Two flat bars, 5 mm thick and 26 wide, form one link of a sweeper's brush arm. They need a cross-piece that holds them parallel with their inner faces 40 mm apart. It crosses 41 mm from one of the link's pivots, on the bars' centre line, where an actuator lying between the bars leaves room. The bars are solid there, and stainless steel.

When the brush is knocked backward, the whole arm sees about 18 N m sideways before it folds away; two such links share that. The arm works in spray all day. 600 pieces a year.

Squareness and length are what matter here, and a sawn piece of tube gives both. It is 40 long, and its flat ends set the gap between the bars while they are welded. It is 304, like the bars, so the weld needs no coating in the spray.

Sixteen millimetres outside leaves 5 mm of bar on each side for a fillet weld. With a 2 mm wall the section modulus is 275 mm³. Even if this one piece took half of the arm's 18 N m, the stress would be 9,000 / 275 = 33 MPa, so a solid bar would only add weight.

The bars close both ends. A 3 mm hole in the middle of the wall lets hot air out during welding, which would otherwise blow through the last of the bead.

The model, in build123d:

```python
"""Link tube."""

from functools import cache
from build123d import *

UP = (0, 0, 1)
FRONT = (1, 0, 0)
LEFT = (0, 1, 0)
LINK_GAP = 40
LINK_TUBE = (16, 2)


def seat(origin, axis=UP, x=None):
    """A place whose z runs along axis."""
    return Plane(Vector(origin), x or (FRONT if abs(Vector(axis).normalized().X) < 0.7 else LEFT), axis).location


def drill(places, diameter, depth):
    """Holes down the z of each place, in the part being built."""
    with Locations(*places):
        Hole(diameter / 2, depth)


@cache
def make_link_tube():
    with BuildPart() as tube:
        with BuildSketch():
            Circle(LINK_TUBE[0] / 2)
            Circle(LINK_TUBE[0] / 2 - LINK_TUBE[1], mode=Mode.SUBTRACT)
        extrude(amount=LINK_GAP / 2, both=True)
        drill([seat((LINK_TUBE[0] / 2, 0, 0), FRONT)], 3, 4)  # vent
    return tube.part


result = make_link_tube()
```
